Design the connector end of a covered slide module.
- Datum: centre line, and z from the machine plate.
- It closes a channel 136 wide, up to z 51, with M4 threads at y ±62.5, z 7.5 and 45.5. It also closes a cover 107 wide with its crown at z 72, which it must hold by M4 threads at y ±40, z 63.
- It carries two M12 panel connectors (M16 × 1.5 body thread, 11 mm long, nut 19 across flats and 3 thick) and three M8 ones (M8 × 1, nut 10 across flats). They are put in from inside, with their nuts outside.
- A 60 mm square motor ends 34 mm behind it; its heat needs a way out. Between channel and cover a slot is open along each side.
- It must be earthed by an M4 lug on the inside, and earths the cover through the cover's screws. Plate, channel and cover are anodised.
- Load: hand force on the plugs, and half the cover's weight.
- Quantity: 600 a year.

The plate needs an exact outline and many holes in one plane, so it is milled from 6061-T6.

The M12 connectors set the thickness: 7 mm of plate and a 3 mm nut use 10 of their 11 mm of thread. Their 16.2 mm holes are 24.3 mm apart, which leaves about 2 mm between the nuts' corners. The outer one sits 4 mm lower, at z 44, to keep about 3 mm of metal to the shoulder where the plate narrows at z 51.

The three 8.2 mm holes stand on the other side at 14 mm spacing, enough for a nut 11.5 mm across corners.

Six countersunk M4 holes take the channel and cover screws. A notch 40 mm wide, up to z 24, lets cool air in low down, while the motor's warm air rises out through the side slots; it can also pass a spare lead. An M4 thread at y 35.5, z 27 takes the earth lug. Anodising insulates, so the face under the lug, this thread and the six countersinks are left bare.

CAD program (build123d, mm):

```python
"""Far plate."""

from math import radians, tan
from build123d import *

CLEARANCE = {2: 2.4, 3: 3.4, 4: 4.5, 5: 5.5, 6: 6.6}
COUNTERSINK = 9  # ISO 10642 M4
WIDTH = 136
WALL_Z = 51
WALL_R = 2
SKIRT_Z, SKIRT_R = 2.5, 4
END_SCREW_Y = 62.5
END_SCREW_Z = (7.5, 45.5)
COVER_W = 107
CROWN_Z = 72
ARCH_Y, ARCH_Z, ARCH_STEP = 37.2, 69.5, 0.5
EAVE_SLOPE = 13
EAVE_R = 1
PORT_Y = 40
PORT_Z = 63
PLATE_T, SHOULDER_R = 7, 2
NOTCH_W, NOTCH_Z, NOTCH_R = 40, 24, 6
PANEL_THREAD = {12: 16, 8: 8}
PANEL_PLAY = 0.2
POWER_AT, ENCODER_AT, SIGNALS_AT = (46, 44), (22, 48), ((-36, 18), (-50, 18), (-50, 32))  # signals: near limit, home, far limit
BOND_AT = (35.5, 27)
SIDE_Y = WIDTH / 2
EAVE_Y = COVER_W / 2
EAVE_Z = ARCH_Z - ARCH_STEP - (EAVE_Y - ARCH_Y - ARCH_STEP) * tan(radians(EAVE_SLOPE))
END_SCREWS = [(side * END_SCREW_Y, z) for z in END_SCREW_Z for side in (1, -1)]
PORTS = [(PORT_Y, PORT_Z), (-PORT_Y, PORT_Z)]
PANEL_HOLES = {12: [POWER_AT, ENCODER_AT], 8: SIGNALS_AT}
HANGING = (Align.CENTER, Align.CENTER, Align.MAX)
ALONG_X = (1, 0, 0)
ALONG_Y = (0, 1, 0)


def outline(corners, plane=Plane.YZ):
    """A face through corners (u, v), or (u, v, radius) where they are rounded."""
    points = [corner[:2] for corner in corners]
    clockwise = sum(a[0] * b[1] - a[1] * b[0] for a, b in zip(points, points[1:] + points[:1])) < 0
    with BuildSketch(plane) as face:
        Polygon(*(points[::-1] if clockwise else points), align=None)
        for u, v, *radius in corners:
            if radius:
                fillet(face.vertices().sort_by_distance((u, v, 0))[0], radius[0])
    return face.sketch


def mirrored(half):
    return [(-u, *rest) for u, *rest in reversed(half)]


def on_end(places, x, way=ALONG_X):
    """Planes on an end face at the (y, z) places; way points out of the metal."""
    return [Plane((x, y, z), x_dir=ALONG_Y, z_dir=way) for y, z in places]


def holes(planes, d, depth):
    with Locations(*planes):
        Cylinder(d / 2, depth, align=HANGING, mode=Mode.SUBTRACT)


def countersunk_holes(planes):
    holes(planes, CLEARANCE[4], PLATE_T)
    with Locations(*planes):
        Cone(CLEARANCE[4] / 2, COUNTERSINK / 2, (COUNTERSINK - CLEARANCE[4]) / 2, align=HANGING, mode=Mode.SUBTRACT)


def roof(lower_half):
    """A face under the arch, its steps and the two sloping strips; lower_half goes on down from the eave."""
    upper_half = [(ARCH_Y, ARCH_Z), (ARCH_Y + ARCH_STEP, ARCH_Z - ARCH_STEP), (EAVE_Y, EAVE_Z, EAVE_R)]
    below_arch = outline(upper_half + lower_half + mirrored(upper_half + lower_half), Plane.XY)
    with BuildSketch() as face:
        with BuildLine():
            ThreePointArc((ARCH_Y, ARCH_Z), (0, CROWN_Z), (-ARCH_Y, ARCH_Z))
            Line((-ARCH_Y, ARCH_Z), (ARCH_Y, ARCH_Z))
        make_face()
        add(below_arch)
    return face.sketch


def plate_section(notched=False):
    lower_half = [(EAVE_Y, WALL_Z, SHOULDER_R), (SIDE_Y, WALL_Z, WALL_R), (SIDE_Y, SKIRT_Z, SKIRT_R)]
    notch = [(NOTCH_W / 2, SKIRT_Z), (NOTCH_W / 2, NOTCH_Z, NOTCH_R)] if notched else []
    return Plane.YZ * roof(lower_half + notch)


with BuildPart() as plate:
    extrude(plate_section(notched=True), PLATE_T, dir=ALONG_X)
    countersunk_holes(on_end(END_SCREWS + PORTS, PLATE_T))
    for size, places in PANEL_HOLES.items():
        holes(on_end(places, PLATE_T), PANEL_THREAD[size] + PANEL_PLAY, PLATE_T)
    holes(on_end([BOND_AT], PLATE_T), 4, PLATE_T)

result = plate.part
```
